Eight pins join the levers, links and gate of each vacuum valve, so we need 2,400 a year of one design.

Each pin stands in an 8 mm hole through a 6 mm plate of 304 and must not turn or creep there. On the plate's inner side, a bronze bush or roller with an 8 mm bore turns on it. The turning part ends 6 mm from the plate and must be kept on, yet come off for service.

On the plate's outer side the body's wall is 3 mm away. For the two pins in the gate it is the opposite lever that swings past, also 3 mm away. On the inner side there is 10 mm before the next moving part.

If the gate blocks, the turning part loads the pin with up to 2.5 kN, centred 3.5 mm from the plate. Movement is slow and less than a full turn, for 20,000 cycles between services. It all runs dry in ultra-high vacuum and is baked at 150 °C.

The pin is a short cantilever and a dry bearing surface at once. Its bending stress is 2,500 × 3.5/(π × 7.95³/32) = 177 MPa, which a hardened steel carries easily. Hardness matters more for wear: a soft stainless pin would score against dry bronze. 440C hardens to 56 HRC and needs no plating, which could flake in the vacuum.

It is turned, hardened, then ground to two diameters. The 6 mm next to the head is 8.03 mm, a press fit in the plate. The rest is 7.95 mm, so it slips through the plate's hole unmarked and leaves running play in the bush.

The 11 mm head, 1.5 mm thick, stops the pin at its depth and keeps 1.5 mm from the wall or the passing lever. A groove for a standard snap-on clip starts 12.1 mm from the head, 0.1 mm past the turning part. The clip comes off for service while the pin stays in its plate. The shank is 14 mm long, which leaves 1.15 mm of metal beyond the groove.

CAD program (CadQuery, mm):

```python
"""Linkage pin."""

import cadquery as cq

PRESS, RUN = 0.02, 0.05  # a press fit is this much and a thousandth of its size tight; running play
PIN_CLIP = (6, 12, 0.7)
LEVER_T = 6
PIN_D, PIN_L, PIN_HEAD, PIN_GROOVE = 8, 14, (11, 1.5), 12.1
PIN_R = (PIN_D + PRESS + PIN_D / 1000) / 2
JOURNAL_R = (PIN_D - RUN) / 2
PIN_OUT = [(PIN_HEAD[0] / 2, -PIN_HEAD[1]), (PIN_HEAD[0] / 2, 0), (PIN_R, 0), (PIN_R, LEVER_T - 0.3), (JOURNAL_R, LEVER_T), (JOURNAL_R, PIN_L - 0.3), (JOURNAL_R - 0.3, PIN_L)]
CLIP_GROOVE = (PIN_CLIP[0], PIN_GROOVE, PIN_CLIP[2] + 0.05)

body = (
    cq.Workplane("XZ")
    .polyline([*PIN_OUT, (0, PIN_L), (0, -PIN_HEAD[1])])
    .close()
    .revolve(360, (0, 0), (0, 1))
)

d, start, width = CLIP_GROOVE
groove = (
    cq.Workplane("XY", origin=(0, 0, start))
    .circle(PIN_HEAD[0] / 2)
    .circle(d / 2)
    .extrude(width)
)

result = body.cut(groove)
```
